Design the first reduction gear for the wheel and mop gearboxes of a robot vacuum. Heights are from the motor's face.
- Driven by: a PA6 pinion, module 0.5, 12 teeth, profile shift +0.3, from 3.0 to 7.4 mm, 14.0 mm away.
- Drives: a PA6 gear, module 0.6, 48 teeth, shift −0.3, from 7.8 to 11.0, 18.0 away. Below 7.8 that gear carries a pinion of 5.8 tip radius.
- Turns on: a fixed 3 mm steel pin, between a floor at 2.2 and a cover at 11.6.
- Pressure angle 20 degrees.
- Load: 0.05 N m at peak; up to 3,000 rpm.
- Greased once, closed case.
- Quantity: 1.2 million a year.

The centre distances settle the teeth: 44 of module 0.5 to the motor, 12 of module 0.6 to the next gear. Both rings are one acetal moulding, which runs well against the PA6 neighbours and on the steel pin, and at 1.2 million a year needs no second operation.

The large ring lies from 3.5 to 6.7 mm, inside the motor pinion's width, and stays 1.1 below the next gear. Its tip radius of 11.35 passes that gear's own pinion, which leaves 12.2. The wheel's teeth are shifted in by 0.3 and the small pinion's out by 0.3, to suit their mates; the shift also thickens the weak 12-tooth roots.

At peak the small pinion carries 50 / 3.6 = 14 N over 3.2 mm of width, about 24 MPa at the root. It runs on up to 11.45 and serves as the upper thrust face. A 5.8 hub reaches down to 2.35, so there is 0.15 of play at each end. The bore is 3.1, with a lead-in.

The model, in build123d:

```python
"""First gear."""

import math
from build123d import *

def slope(angle):
    return math.tan(math.radians(angle))


def polar(r, angle, at=(0, 0)):
    x, y = tuple(at)[:2]
    return (x + r * math.cos(math.radians(angle)), y + r * math.sin(math.radians(angle)))


O = (0, 0)
DRAFT = 1
LEAD_IN = 0.3
PRESSURE_ANGLE, BACKLASH, TOOTH_SHIFT = 20, 0.18, 0.3
PINION_TEETH = 12
FIRST_TEETH = 44
FINE = 0.5
MEDIUM = 0.6
BRUSH_TEETH = 26
TOOTH_SHIFTS = {BRUSH_TEETH: TOOTH_SHIFT}
CASE_WALL, CASE_DEPTH, END_PLAY = 2.2, 11.6, 0.15
FIRST_FACE = (3.5, 6.7)
PIN_BORE = 3.1
CUT = Mode.SUBTRACT


def teeth(module, count, first=0, last=None):
    """Involute spur teeth, one on +x; pinions are shifted out and wheels in by the same amount. first, last: only those teeth, on a plain rim."""
    shift = TOOTH_SHIFT if count == PINION_TEETH else TOOTH_SHIFTS.get(count, -TOOTH_SHIFT)
    pitch, angle = module * count / 2, math.radians(PRESSURE_ANGLE)
    base, root, tip = pitch * math.cos(angle), pitch + module * (shift - 1.25), pitch + module * (shift + 1)
    involute = lambda a: math.tan(a) - a
    half = lambda r: math.degrees((math.pi / 2 + 2 * shift * math.tan(angle) - BACKLASH / 2) / count + involute(angle) - involute(math.acos(min(base / r, 1))))
    foot = base if base > root + 0.3 * module else root
    flank, numbers = (foot, 0.6 * foot + 0.4 * tip, tip), range(first, count if last is None else last + 1)
    with BuildSketch() as s:
        edges = []
        for k in numbers:
            a, b = 360 / count * k, 360 / count * (k + 1 if k < numbers[-1] else first + count)
            for side in (-1, 1):
                edges.append(Edge.make_three_point_arc(*[polar(r, a + side * half(r)) for r in flank]))
                if foot > root:
                    edges.append(Edge.make_line(polar(root, a + side * half(foot)), polar(foot, a + side * half(foot))))
            edges.append(Edge.make_line(polar(tip, a - half(tip)), polar(tip, a + half(tip))))
            gap = [polar(root, t) for t in (a + half(foot), (a + b) / 2, b - half(foot))]
            edges.append(Edge.make_three_point_arc(*gap) if b - a > 400 / count else Edge.make_line(gap[0], gap[2]))
        add(Face(Wire(edges)))
    return s.sketch


def drawn(sketch, z0, z1, draft=DRAFT, on=Plane.XY):
    """The sketch at height z0 of a plane, drawn to z1 and narrowing by the draft."""
    faces = [f if f.normal_at().Z > 0 else -f for f in sketch.faces()]
    solids = [Solid.extrude(f, (0, 0, abs(z1 - z0))) for f in faces]
    if draft:
        solids = [s.draft([f for f in s.faces() if abs(f.normal_at().Z) < 0.5], Plane.XY, draft) for s in solids]
    return [(s if z1 > z0 else s.mirror(Plane.XY)).moved(on.offset(z0).location) for s in solids]


def pad(sketch, z0, z1, draft=DRAFT, on=Plane.XY, mode=Mode.ADD):
    add([s for one in (sketch if isinstance(sketch, list) else [sketch]) for s in drawn(one, z0, z1, draft, on)], mode=mode)


def pins(places, d, z0, z1, draft=DRAFT, on=Plane.XY):
    """Round pins, d across at z0, narrowing toward z1."""
    high, way = abs(z1 - z0), on.z_dir * math.copysign(1, z1 - z0)
    seats = [Plane(on.from_local_coords((p[0], p[1], z0)), x_dir=on.x_dir, z_dir=way) for p in places]
    return [Solid.make_cone(d / 2, d / 2 - high * slope(draft), high, s) if draft else Solid.make_cylinder(d / 2, high, s) for s in seats]


def boss(places, d, z0, z1, draft=DRAFT, on=Plane.XY):
    add(pins(places, d, z0, z1, draft, on))


def hole(places, d, z0, z1, draft=0, on=Plane.XY):
    add(pins(places, d, z0, z1, draft, on), mode=CUT)


def seat(places, d, z0, z1, on=Plane.XY):
    """A straight bore from z0 to z1, with a lead-in at z0."""
    hole(places, d, z0, z1, 0, on)
    hole(places, d + 2 * LEAD_IN, z0, z0 + math.copysign(LEAD_IN, z1 - z0), 45, on)


with BuildPart() as p:
    pad(teeth(FINE, FIRST_TEETH), *FIRST_FACE, 0)
    pad(teeth(MEDIUM, PINION_TEETH), FIRST_FACE[1], CASE_DEPTH - END_PLAY, 0)
    boss([O], 5.8, FIRST_FACE[0], CASE_WALL + END_PLAY)
    seat([O], PIN_BORE, CASE_WALL + END_PLAY, CASE_DEPTH)

result = p.part
```
